Holds a 3.08 kg battery, 98 × 232 × 77 mm, on a drone's rail, and slides out rearward by hand.

From the middle of the body plate, y rearward, z away from the plate, mm:
- Rail guides: faces at x ±37, grooves 4 deep with floor z 2.5. Their lips slope at 25°, from z 5.7 at the root to 7.6. Open at y 52, closed at y −24. From y 40 to the mouth they flare, and the lips rise clear of the load.
- A 7 mm bolt at y −31, z 10.5 shuts toward −x, from x −28 to −55. It must stay barred until the cradle is home.
- Power plug: flat top at z 27, M3 threads at x ±15, y 13. It carries no weight.
- Rail key at x 24 to 30, y 44 to 52, up to z 13, to refuse a reversed cradle.
- A thumb reaches the catch at x −52, y 31.
- Two 20 mm belts at y ±72.
- Pull at full thrust: 90 N along z.
- Outdoors, 100 a year.

Tongued runners, a cross hole and a tray in one piece suit powder printing, so this is PA12, sintered standing on end. The tray is 3 mm thick, opened by windows to save mass, with lips 12 mm high round the pack.

Two runners, 3.6 mm thick, reach down to the rail. Their tongues have the lips' own slope, so the hanging weight centres the cradle; tapered noses find the grooves. The tongues are 64 mm long at full section, and 54 mm of each bears on its lip, short of the flare. 90 N spread over the two is a light load.

A lug 6.6 mm thick takes the bolt in a 7.4 mm hole with a countersunk mouth. In front of it the runner carries on as a blind to y −110. The tongues leave the grooves after 76 mm, and the blind covers the bolt for 79, so the bolt can't shut early. A heel at the rear of one runner strikes the rail's key if the cradle is turned round. One side is cut away over 28 mm for the thumb.

The part in CadQuery (millimetres):

```python
"""Battery cradle."""

import math
import cadquery as cq

CLEAR = {2: 2.4, 2.5: 2.9, 3: 3.4, 4: 4.5, 5: 5.2}  # clearance holes
RAIL_BASE = (156, 104, 2.5)
RAIL_X = 37
GROOVE = (4, 3.2)
LIP_SLOPE = 25
HEEL = (26, (52, 58))
BOLT_Y = -31
BOLT_Z = 10.5
BOLT_NOSE_D = 7
BOLT_LEAD = 1
GROOVE_END, PLAY = BOLT_Y + 7, 0.4
LEVER_X = -48.5
LEVER_Y = 2
THUMB_AT = (-3.2, 29, 4.5)
SPRING_AT = (LEVER_X + THUMB_AT[0], LEVER_Y + THUMB_AT[1])
BATTERY, TRAY_Z, TRAY_T, BELT_Y, BELT_W, BELT_T = (98, 232, 77), 27, 3, 72, 20, 1
RUNNER_T = 3.6
RUNNER_END = 50
LIP_T = 2.5
LIP_H = 12
END_LIP = 35
SIDE_LIP = 55
TRAY_WINDOWS = [(0, 38, 52, 36), (0, 98, 20, 22), (23, 98, 16, 22), (-23, 98, 16, 22)]  # x, y, width, length
BLIND_END, BLIND_LOW, LOCK_T, LOCK_LOW, TAPER_L, THUMB_GAP = -110, 6, 6.6, 8, 10, 28  # the lug runs on as a blind that bars the bolt until the cradle is home


def block(x, y, z):
    """A box between the limits given along each axis."""
    centre = (sum(x) / 2, sum(y) / 2, sum(z) / 2)
    return cq.Workplane(origin=centre).box(abs(x[1] - x[0]), abs(y[1] - y[0]), abs(z[1] - z[0]))


def rounded(w, h, r, at=(0, 0)):
    """A piece of the tray's floor with rounded corners."""
    return cq.Workplane(origin=(*at, TRAY_Z)).rect(w, h).extrude(TRAY_T).edges("|Z").fillet(r)


def pair(x, y):
    return [(x, y), (-x, y)]


def lip(x):
    """The height of the groove's sloping lip."""
    return RAIL_BASE[2] + GROOVE[1] + (RAIL_X + GROOVE[0] - x) * math.tan(math.radians(LIP_SLOPE))


def tongue_section(side, y, inner, outer, low, rise=0):
    """Across a groove or a tongue; rise lifts its sloping face off the lip."""
    points = [(inner, low), (outer, low), (outer, lip(outer) + rise), (inner, lip(inner) + rise)]
    return cq.Wire.makePolygon([cq.Vector(side * x, y, z) for x, z in points], close=True)


CRADLE_SCREWS = pair(15, 13)

w, d, _ = BATTERY
low, top = RAIL_BASE[2] + PLAY, TRAY_Z + TRAY_T
side, end = w / 2 + 0.3, d / 2 + 0.3
flank, tip, nose = RAIL_X - PLAY, RAIL_X + GROOVE[0] - PLAY, GROOVE_END + TAPER_L
inner = flank - RUNNER_T
runner = [(GROOVE_END, low + 1), (nose, low), (RUNNER_END, low), (HEEL[1][1], TRAY_Z)]
blind = [(BLIND_END, TRAY_Z), (BLIND_END, BLIND_LOW + 3), (BLIND_END + TAPER_L, BLIND_LOW), (BOLT_Y - 17, BLIND_LOW), (BOLT_Y - 9, low + 1)]

cradle = rounded(w, 2 * (end + LIP_T), 3)
for s, front in ((1, [(GROOVE_END, TRAY_Z)]), (-1, blind)):
    cradle = (
        cradle
        .union(block((-END_LIP, END_LIP), (s * end, s * (end + LIP_T)), (top, top + LIP_H)))
        .union(block((s * (side - TRAY_T), s * (side + LIP_T)), (-SIDE_LIP, SIDE_LIP), (TRAY_Z, top)))
        .union(block((s * side, s * (side + LIP_T)), (-SIDE_LIP, SIDE_LIP), (top, top + LIP_H)))
    )
    cradle = cradle.union(
        cq.Workplane("YZ")
        .workplane(offset=s * (flank - RUNNER_T / 2))
        .polyline(runner + front)
        .close()
        .extrude(RUNNER_T / 2, both=True)
    )
    tongue = [tongue_section(s, GROOVE_END, flank - 1, tip - 2, low + 1, -1.5), *[tongue_section(s, y, flank - 1, tip, low) for y in (nose, RUNNER_END)]]
    cradle = cradle.union(cq.Workplane(obj=cq.Solid.makeLoft(tongue, True)))  # it lies on the groove's lip
    for x, y, across, along in TRAY_WINDOWS:
        cradle = cradle.cut(rounded(across, along, 5, (x, s * y)))

cradle = cradle.cut(
    cq.Workplane()
    .polyline([(-flank, BLIND_END), (2 - flank, BLIND_END), (-flank, BLIND_END + TAPER_L)])
    .close()
    .extrude(TRAY_Z)
)
cradle = cradle.cut(block((-flank, -inner), (-BELT_Y - BELT_W / 2 - 1, -BELT_Y + BELT_W / 2 + 1), (TRAY_Z - BELT_T - 1, TRAY_Z)))

lock = [(-inner, BOLT_Y + 8), (LOCK_T - flank, BOLT_Y + 8), (LOCK_T - flank, BOLT_Y - 8), (-inner, BOLT_Y - 8 - TAPER_L)]
cradle = cradle.union(
    cq.Workplane(origin=(0, 0, LOCK_LOW)).polyline(lock).close().extrude(TRAY_Z - LOCK_LOW)
)  # the lug that the bolt holds

bolt_r = (BOLT_NOSE_D + PLAY) / 2
cradle = cradle.cut(cq.Workplane("YZ", origin=(-RAIL_X, BOLT_Y, BOLT_Z)).circle(bolt_r).extrude(RAIL_X))
lead_in = cq.Solid.makeCone(
    bolt_r + BOLT_LEAD, bolt_r, BOLT_LEAD, cq.Vector(LOCK_T - flank, BOLT_Y, BOLT_Z), cq.Vector(-1, 0, 0)
)
cradle = cradle.cut(cq.Workplane(obj=lead_in))

cradle = cradle.union(block((-flank, -HEEL[0]), HEEL[1], (BLIND_LOW, TRAY_Z)))
cradle = cradle.cut(
    block((-w / 2, -w), (SPRING_AT[1] - THUMB_GAP / 2, SPRING_AT[1] + THUMB_GAP / 2), (TRAY_Z, top + LIP_H))
)  # lets the thumb at the catch
cradle = (
    cradle.copyWorkplane(cq.Workplane(origin=(0, 0, top)))
    .pushPoints(CRADLE_SCREWS)
    .cskHole(CLEAR[3], 2 * 3.4, 90, depth=TRAY_T)
)

result = cradle
```
